- Two of this part, meshing with each other, make the two pinch rolls of a hand-cranked sheet bender turn in opposite directions at equal speed.
- Their centres are 30 mm apart with the rolls closed and 32.5 mm apart on the thickest sheet. The drive must not break anywhere in that range.
- Each sits on a shaft of 11.98 mm, between a shoulder (the datum) and a clip 18.2 mm from it.
- The shaft's key is 4 × 4 × 14 mm, centred 9 mm from the shoulder, and reaches 7.5 mm from the axis.
- Torque passed: 8.4 N m at most, either way, at about 30 rpm.
- The upper gear is lifted out of mesh and leaves sideways through a window, with 19.4 mm free above its axis and 20.5 mm below.
- It runs greased in a sheet-metal box, in a dry, unheated workshop.
- Quantity: 4,000 a year.

What decides this gear is the 2.5 mm by which its centres part. Module 2 with 15 teeth suits the closed distance of 30 mm. Ordinary 20° teeth, though, would have a contact ratio of only 0.48 at 32.5 mm. I lengthen the addendum to 2.85 mm and lower the pressure angle to 14.5°, which gives 1.02: just enough, with nothing left for thicker sheet.

The tips are then 35.7 mm across and pass the window with 1.5 mm to spare. The gaps end in a full-round root 3.2 mm below the pitch circle, so the mate's tips clear it by 0.35 mm when closed.

A hob would undercut such teeth below about 45. Pressing and sintering forms them together with the keyway, and 4,000 a year can carry the die. The gear is then hardened, and its 12 mm bore ground.

A tooth takes 8.4 N m / 14.5 mm = 580 N. The 18 mm width leaves 0.2 mm of float at the clip.

The model, in FreeCAD:

```python
"""Gear. Pressed and sintered, since a hob would undercut these long teeth.
Its origin is on the axis, in the middle of the width: 9 mm from the face that meets the shaft's shoulder."""

import FreeCAD as App
import Part
from FreeCAD import Vector
from math import acos, cos, degrees, radians, sin, tan

MODULE, TEETH, PRESSURE_ANGLE, BACKLASH = 2, 15, 14.5, 0.1  # the backlash comes off each gear
ADDENDUM, DEDENDUM = 2.85, 3.2
GEAR_D = MODULE * TEETH + 2 * ADDENDUM
GEAR_W, GEAR_BORE = 18, 12
GEAR_KEY = 4
KEYWAY_DEPTH = {4: 1.8, 5: 2.3}


def polar(radius, angle):
    return Vector(radius * cos(radians(angle)), radius * sin(radians(angle)), 0)


def keyed_bore(bore, key, width):
    """A bore with its DIN 6885 keyway toward +x."""
    keyway = Part.makeBox(bore / 2 + KEYWAY_DEPTH[key], key, width, Vector(0, -key / 2, 0))
    return Part.makeCylinder(bore / 2, width).fuse(keyway).removeSplitter()


def tooth_half_angle(radius):
    """Degrees from a tooth's middle to its involute flank."""
    pitch_r, pressure = MODULE * TEETH / 2, radians(PRESSURE_ANGLE)
    here = acos(min(1, pitch_r * cos(pressure) / radius))
    return 90 / TEETH + degrees(tan(pressure) - pressure - tan(here) + here - BACKLASH / 2 / pitch_r)


def gear_outline():
    """Involute flanks; below the base circle each gap runs straight down to a full-round root, which clears the mate's long tips."""
    pitch_r, tip_r = MODULE * TEETH / 2, GEAR_D / 2
    root_r, base_r = pitch_r - DEDENDUM, pitch_r * cos(radians(PRESSURE_ANGLE))
    radii = [base_r + (tip_r - base_r) * (k / 6) ** 2 for k in range(7)]
    foot, crest, step = tooth_half_angle(base_r), tooth_half_angle(tip_r), 360 / TEETH
    shoulder, half_gap, _ = polar(base_r, step / 2 - foot)
    edges = []
    for middle in (k * step for k in range(TEETH)):
        flanks = []
        for side in (-1, 1):
            flank = Part.BSplineCurve()
            flank.interpolate([polar(r, middle + side * tooth_half_angle(r)) for r in radii])
            flanks.append(flank)
        tip = Part.Arc(polar(tip_r, middle - crest), polar(tip_r, middle), polar(tip_r, middle + crest))
        feet = [polar(base_r, middle + angle) for angle in (foot, step - foot)]
        down = polar(root_r + half_gap - shoulder, middle + step / 2)
        root = Part.Arc(feet[0] + down, polar(root_r, middle + step / 2), feet[1] + down)
        curves = [
            flanks[0],
            tip,
            flanks[1],
            Part.LineSegment(feet[0], feet[0] + down),
            root,
            Part.LineSegment(feet[1] + down, feet[1]),
        ]
        edges += [curve.toShape() for curve in curves]
    return Part.Face(Part.Wire(edges))


gear = gear_outline().extrude(Vector(0, 0, GEAR_W))
gear = gear.cut(keyed_bore(GEAR_BORE, GEAR_KEY, GEAR_W))

result = gear.translated(Vector(0, 0, -GEAR_W / 2))
Part.show(result)
```
